- Holds a stepper motor in line with a rotary valve on the other side of a plate.
- Datum: the plate's back face and the valve's axis (mm).
- Plate: round recess 35 across, 2.3 deep, true to the valve; M4 threads, 8.5 deep, at x ±25, height ±12.
- Motor: NEMA 17, 42 square, face 35 behind the plate; pilot 22 across, 2 high; M3 threads on a 31 square, 4.5 deep.
- Between them turns a coupling with a flag 28 across, 17 behind the plate.
- A slotted sensor reads the flag from above: flange with screws 19 apart along the axis, fork 12 x 6.4 and 11 long, slot roof 2.5 under the flange.
- Room: 30 above the axis, sensor and screws included.
- Load: the 300 g motor and 0.42 N m.
- 1,000 a year.

Valve and motor shafts must line up, so both centring diameters belong to one piece. I mill it from aluminium 6061: a spigot of 34.94 mm for the plate's recess and a 22.05 mm bore for the motor's pilot.

The body is 42 mm square, like the motor, and 35 mm long. A 30 mm bore clears the flag by 1 mm all round and leaves a 4 mm end wall. The motor screws go in from the plate's side through 6 mm counterbores, so M3 x 8 enters the motor by 4 mm.

Ears 58 mm wide and 13 mm thick take M4 x 20 screws, 7 mm into the plate.

The sensor sits on top, 21 mm above the axis, over a window of 8 x 13.5 mm. Its fork then reaches down to 10 mm from the axis, and the flag's edge enters it by 4 mm. The wall there is 6 mm, enough for the sensor's M3 threads.

The model, in OpenSCAD:

```openscad
// Motor mount. Carries the valve motor; z = 0 is the plate's back face, z runs toward the valve and y runs up.

$fn = 96;
eps = 0.01;

CLEAR_3 = 3.4;
CLEAR_4 = 4.5;
EAR_T = 13;
MOTOR_W = 42;
MOTOR_PILOT = 22;
MOTOR_PCD = 31;
MOTOR_HOLES = [for (y = [-1, 1], x = [-1, 1]) [x * MOTOR_PCD / 2, y * MOTOR_PCD / 2]];
SENSOR_HOLES = [-9.5, 9.5];
SENSOR_WINDOW = [13.5, 8];
MOUNT_L = 35;
MOUNT_W = 58;
MOUNT_BORE = 30;
MOUNT_SPIGOT = 35;
SPIGOT_L = 2;
MOUNT_WALL = 4;
MOUNT_SCREWS = [for (y = [-12, 12], x = [-25, 25]) [x, y]];
MOUNT_SENSOR = 17;

module rounded_rect(w, h, r) {
    offset(r = r) square([w - 2 * r, h - 2 * r], center = true);
}

// A hole that goes down from the origin.
module hole(d, depth) {
    translate([0, 0, -depth]) cylinder(d = d, h = depth + eps);
}

difference() {
    union() {
        translate([0, 0, -MOUNT_L])
            linear_extrude(MOUNT_L) rounded_rect(MOTOR_W, MOTOR_W, 2);
        translate([0, 0, -EAR_T])
            linear_extrude(EAR_T) rounded_rect(MOUNT_W, MOTOR_W, 2);
        translate([0, 0, -eps])
            cylinder(r = MOUNT_SPIGOT / 2 - 0.03, h = SPIGOT_L + eps);
    }

    translate([0, 0, SPIGOT_L])
        hole(MOUNT_BORE, MOUNT_L + SPIGOT_L - MOUNT_WALL);
    hole(MOTOR_PILOT + 0.05, MOUNT_L + eps);

    for (p = MOTOR_HOLES) translate(p) {
        hole(6, MOUNT_L - MOUNT_WALL);
        hole(CLEAR_3, MOUNT_L + eps);
    }

    for (p = MOUNT_SCREWS) translate(p)
        hole(CLEAR_4, EAR_T + eps);

    // Sensor window and its screw holes, from the top face into the bore
    translate([0, MOTOR_W / 2 + eps, -MOUNT_SENSOR]) rotate([90, 0, 0])
        linear_extrude(MOTOR_W / 2 + eps)
            rounded_rect(SENSOR_WINDOW[1], SENSOR_WINDOW[0], 1.6);
    for (z = SENSOR_HOLES)
        translate([0, MOTOR_W / 2, z - MOUNT_SENSOR]) rotate([-90, 0, 0])
            hole(3, MOTOR_W / 2);
}
```
